- Drive wheel for a robot that draws on paper. Any looseness on the shaft shows in the line.
- Axle height: 40.5 mm above the paper.
- Shaft: brass, 5 mm diameter, with two flats 3 mm apart and 6 mm long. It may measure 0.1 mm under across the flats.
- Space along the axle: 4.5 mm between chassis wall and cover. The flats start 1 mm from the wall.
- Torque 0.03 N m at 60 deg/s. Normal load about 2 N, and up to 15 N under a child's hand.
- Pushed on and pulled off by children, without screws or glue.
- Dry, indoors, on paper.
- 6,000 a year, two per robot.

Play at the hub is the main problem. The flats are 4 mm long across the shaft, so 0.1 mm of clearance would let the wheel turn 0.1 / 4 = 0.025 rad each way. That is 0.05 rad in all, or 2 mm at the rim.

I therefore make the hub a spring. The shaft slot is 2.8 mm across for 3 mm flats. Four 0.5 mm slits and two windows leave a beam on each side that gives way as the shaft enters. The 0.2 mm of grip covers both the shaft's tolerance and the scatter of the cut. Each beam should press with about 60 N, so at a friction of 0.3 the two resist the push with 2 x 60 x 0.3 = 36 N. The slot is also only 4.91 mm long for the 5 mm shaft. At the first fit each end crushes over a strip of about 0.9 x 3 mm, which at some 20 MPa takes 54 N and adds 2 x 54 x 0.3 = 32 N. The wheel may thus need about 70 N to go on the first time. All these forces are estimates to be tested.

Disc and spring are one piece of 3 mm MDF, laser-cut, because a 0.5 mm slit is too fine for a router. The diameter is 81 mm, twice the axle height. The bare edge runs on the paper, and its grip needs a trial.

CAD program (OpenSCAD, mm):

```openscad
// Wheel.

$fn = 192;

T = 3;  // white-faced MDF
GRIP = 0.09;  // the slot's length is this much tight on the shaft's diameter
SHAFT_D = 5;
FLATS = 3;
WHEEL_D = 81;
HUB_D = 30.5;
HUB_WINDOW = 8.8;
HUB_GRIP = 0.2;  // the beams are this much tight on the flats, so that they take up the scatter of cut and shaft
SLIT_W = 0.5;
SLIT_Y = 3.3;
SLIT_KNEE = 3.6;
SLIT_END = 12.3;

flat = (FLATS - HUB_GRIP) / 2;
shaft = (SHAFT_D - GRIP) / 2;
slit = SLIT_W / 2;
eps = 0.01;

// windows behind the beams
module windows() {
    difference() {
        circle(d = HUB_D);
        square([HUB_D + 2 * eps, 2 * HUB_WINDOW], center = true);
    }
}

// one quarter of the slot, a little over the axes so that the quarters join
module quarter_slot() {
    polygon([
        [-eps, -eps], [shaft, -eps], [shaft, flat - SLIT_W],
        [SLIT_KNEE + slit, SLIT_Y - slit], [SLIT_END, SLIT_Y - slit],
        [SLIT_END, SLIT_Y + slit], [SLIT_KNEE, SLIT_Y + slit],
        [shaft - slit, flat], [-eps, flat]
    ]);
}

// slot for the 28BYJ-48 shaft, and the slits that free the beams
module slot() {
    for (mx = [0, 1], my = [0, 1])
        mirror([mx, 0]) mirror([0, my]) quarter_slot();
}

linear_extrude(T)
    difference() {
        circle(d = WHEEL_D);
        windows();
        slot();
    }
```
